A drone's two battery packs are joined in parallel by a pair of conductors, one for each pole. Design the conductor.
- Datum: the midpoint between its two insulators, on their top face.
- Insulators with M6 threads at x = -40 and +40. Each screw also clamps the lug of one pack's lead, 17 mm wide.
- At x = 66, beyond the insulator, two M6 lugs for the front and rear supply leads are bolted on, one above and one below.
- The other pole's conductor runs parallel, 34 mm away centre to centre.
- Current: about 210 A lasting, all of which may come from the pack at x = -40; 620 A for seconds.
- Dew is possible; 78 V.
- 200 a year.

With only the far pack fitted, all the current passes the screw hole at x = 40, so that section decides the size. A flat bar of 18 x 4 mm with a 6.6 mm hole keeps 11.4 x 4 = 45.6 mm² there. That gives 210 / 45.6 = 4.6 A/mm² lasting, and 13.6 A/mm² for the seconds at full power.

The 18 mm width also gives the 17 mm lugs a full seat, and leaves 16 mm of air to the other pole. The bar is 128 mm long, 11 mm past the outer hole centres. Its end at x = 66 stands free of the insulators, so a lug fits on both faces under one bolt.

Copper is laser-cut and tumbled, which takes off sharp edges, then tinned so that the contact faces don't tarnish in damp air. No bend is needed.

CAD program (CadQuery, mm):

```python
"""Bus bar."""

import cadquery as cq

LEAD_X = 40
BUS_W = 18
BUS_T = 4
BUS_END_X = 66
CLEAR = {3: 3.4, 4: 4.5, 5: 5.5, 6: 6.6, 8: 9, 10: 11}

x0 = -LEAD_X - BUS_W / 2 - 2
x1 = BUS_END_X + BUS_W / 2 + 2

result = (
    cq.Workplane("XY")
    .box(x1 - x0, BUS_W, BUS_T, centered=(False, True, False))
    .translate((x0, 0, 0))
    .edges("|Z")
    .fillet(3)
    .cut(
        cq.Workplane("XY")
        .pushPoints([(-LEAD_X, 0), (LEAD_X, 0), (BUS_END_X, 0)])
        .circle(CLEAR[6] / 2)
        .extrude(BUS_T)
    )
)
```
